- Covers the mains end of a gamma camera's rear floor rail.
- Datum: x from the rail's left wall, y from the front rail's face, z from the floor.
- Meets the rail's cover at x -5: y 1255 to 1415, 253 high.
- Two posts inside end at z 250, with M4 threads at x -29 and -268, y 1345. The left one is a steel plate, y 1280 to 1390, that carries the connectors.
- Connectors point left from x -273, at (y 1310, z 70), (1310, 135) and (1360, 135). Plugs are up to 26 mm wide. All are wired before the cover goes on.
- Inside: transformer 136 across and 115 high at x -165, y 1339; joining plate x -99 to -63, y 1237 to 1273, top at z 11.
- Steel floor plates have their top at z 6. One lies behind y 1255 and right of x -278; a strip 90 wide comes from the front to the joining plate. Elsewhere the floor is bare, and a 4 mm cord comes in along it from the front, near x -105.
- Mains voltage inside; feet and mops outside.
- 40 a year, with little money for tools.

A mould for injection is out of reach at 40 a year, so the box is vacuum-formed over one simple tool and trimmed on a router. ABS V0 doesn't feed a flame near the transformer. The wall is drawn 3 mm thick, and the sides lean 1 degree to release. So deep a box draws the sheet out to about three times its area: 0.13 m² within the clamps becomes 0.38 m², and 3 mm sheet would end near 1 mm. It takes 10 mm sheet, blown up before the tool rises, for 3.4 mm on average. The roof stays thicker than the sides, and what it has over 3 mm would lift the top above the rail. Both posts must be shortened by that much, and the rim and slots trimmed to their distance from the top. The roof and sides of the first box must be measured before more are made.

The wired connectors decide how it goes on: straight down. Two slots, 30 mm wide, run from the rim up to z 150. One serves the two connectors above each other, the other the third. The connectors' steel plate stands at most 12 mm behind the slots and reaches 15 mm past their sides, so a finger can't get round it to the mains.

The box hangs by its roof, which rests on the shortened posts and brings its top to z 253, level with the rail. The trimmed rim ends at z 8, so 2 mm of trimming error and uneven floor plate do no harm. Over the bare floor at the left and in front the gap is 8 mm: the cord passes and a finger doesn't, but a mop's water can run in. It meets no bare live part there, as the transformer is potted and the mains connector's terminals lie above z 50. The right end stops at x -6 and leaves a 1 mm seam. The rail's cover is upright, so the leaning sides step in behind its edge, by 4 mm near the top, and the seam opens to about 2 mm there. That steel edge must be deburred.

In front, the wall swings out from the rail's face to y 1200, and so covers the joining plate.

CAD program (build123d, mm):

```python
"""End box."""

import math
from typing import NamedTuple
from build123d import *

RIGHT = Vector(1, 0, 0)
UP = Vector(0, 0, 1)
LEFT = -RIGHT
HERE = Location()
CUT = Mode.SUBTRACT
FOOTED = (Align.CENTER, Align.CENTER, Align.MIN)


def aim(at, way, x=None):
    """A place whose z points that way."""
    return Location(Plane(at, x_dir=x, z_dir=way))


def grid(xs, ys, zs):
    return [(x, y, z) for x in xs for y in ys for z in zs]


def both(size, middle=0):
    return middle - size, middle + size


class Bolts(NamedTuple):
    """Screws of one size: the seats of their heads, and the grip that they pass before the thread."""

    d: int
    length: int
    grip: float
    seats: list
    kind: str = "Cap screw"

    def at(self, *places):
        return self._replace(seats=[place * seat for place in places for seat in self.seats])


def bolts(d, length, grip, way, points, kind="Cap screw"):
    return Bolts(d, length, grip, [aim(p, way) for p in points], kind)


CLEARANCE = {3: 3.4, 4: 4.5, 5: 5.5, 6: 6.6, 8: 9, 10: 11, 12: 13.5}
COUNTERBORE = {4: 7.5, 5: 9.5, 6: 11, 8: 14.5, 10: 17.5, 12: 20}
SUNK_HEAD = 2.24  # ISO 10642, in diameters
PLUG_D = 26
DRAFT = 1
LEAN = math.tan(math.radians(DRAFT))
SOLE_T = 6
FAR_Y0 = 1255
FAR_Y1 = 1415
FAR_H = 253
FAR_X0 = -5
FAR_R = 12
FAR_Y = (FAR_Y0 + FAR_Y1) / 2
BOX_X, BOX_Y, BOX_BLEND, BOX_WALL = -288, 1200, (-115, -25), 3
BOX_GAP = 2  # the box hangs by its roof, and its trimmed rim stays clear of the steel floor plates
WALL_T = 10
POST_X = -34
INLET_X = -273
BOX_BOLTS = bolts(4, 12, BOX_WALL, UP, grid((POST_X + WALL_T / 2, INLET_X + WALL_T / 2), [FAR_Y + 10], [FAR_H]), "Cover screw")
INLETS = [aim((INLET_X, y, z), LEFT, UP) for y, z in ((FAR_Y - 25, 70), (FAR_Y + 25, 135), (FAR_Y - 25, 135))]  # mains, network, stop loop: no plug fits another's socket
SEAM = 1


def block(x, y, z, mode=Mode.ADD):
    with Locations((min(x), min(y), min(z))):
        Box(abs(x[1] - x[0]), abs(y[1] - y[0]), abs(z[1] - z[0]), align=Align.MIN, mode=mode)


def rod(d, z0, z1, places=(HERE,), mode=Mode.ADD):
    with Locations(*[place * Pos(0, 0, min(z0, z1)) for place in places]):
        Cylinder(d / 2, abs(z1 - z0), align=FOOTED, mode=mode)


def bore(d, z0, z1, places=(HERE,)):
    rod(d, z0, z1, places, CUT)


def clear(screws, sunk=0):
    """Clearance holes, counterbored so deep."""
    bore(CLEARANCE[screws.d], -screws.grip - 1, 1, screws.seats)
    if sunk:
        bore(COUNTERBORE[screws.d], 0, sunk + 1, screws.seats)
    if screws.kind == "Sunk screw":
        head, hole = SUNK_HEAD * screws.d / 2, CLEARANCE[screws.d] / 2
        with Locations(*[seat * Pos(0, 0, hole - head) for seat in screws.seats]):
            Cone(hole, head, head - hole, align=FOOTED, mode=CUT)


def outline(corners, plane=Plane.XY):
    """A polygon through (u, v) or (u, v, radius)."""
    with BuildSketch() as sketch:
        with BuildLine():
            Polyline(*[c[:2] for c in corners], close=True)
        make_face()
        for u, v, radius in (c for c in corners if len(c) == 3):
            fillet(sketch.vertices().sort_by_distance((u, v, 0))[0], radius)
    return plane * sketch.sketch


def rounded(x, y, radius, plane=Plane.XY):
    return outline([(x[0], y[0], radius), (x[1], y[0], radius), (x[1], y[1], radius), (x[0], y[1], radius)], plane)


def inset(shape, amount):
    with BuildSketch() as sketch:
        add(shape)
        if abs(amount) > 1e-6:
            offset(amount=-amount, kind=Kind.INTERSECTION)
    return sketch.sketch


def tray(plan, plane, height, edge, wall=0, below=0):
    """A drafted body on that plan with its top edge rounded; with a wall, the room inside it."""
    with BuildPart() as body:
        extrude(plane.offset(-below) * inset(plan, wall - below * LEAN), amount=height - wall + below, taper=DRAFT)
        fillet(body.faces().sort_by(Axis(plane.origin, plane.z_dir))[-1].edges(), edge - wall)
    return body.part


def shell(body, wall):
    add(body())
    add(body(wall, 1), mode=CUT)


def end_box_body(wall=0, below=0):
    plan = outline([(BOX_X, FAR_Y1, FAR_R + 4), (BOX_X, BOX_Y, FAR_R + 4), (BOX_BLEND[0], BOX_Y, 60), (BOX_BLEND[1], FAR_Y0, 60), (40, FAR_Y0, FAR_R + 4), (40, FAR_Y1, FAR_R + 4)])
    return tray(plan, Plane.XY.offset(SOLE_T + BOX_GAP), FAR_H - SOLE_T - BOX_GAP, FAR_R - 2, wall, below)


def inlet_slots():
    """Open to the rim, so that the box lifts off the wired connectors."""
    half = PLUG_D / 2 + 2
    return [rounded(both(half, inlet.position.Y), (-half, inlet.position.Z + half), half - 1, Plane.YZ.offset(BOX_X - 1)).face() for inlet in INLETS[1:]]


with BuildPart() as cover:
    shell(end_box_body, BOX_WALL)
    block((FAR_X0 - SEAM, 100), (BOX_Y, FAR_Y1 + 1), (0, FAR_H + 1), CUT)
    extrude(inlet_slots(), amount=3 * BOX_WALL, dir=RIGHT, mode=CUT)
    clear(BOX_BOLTS)

result = cover.part
```
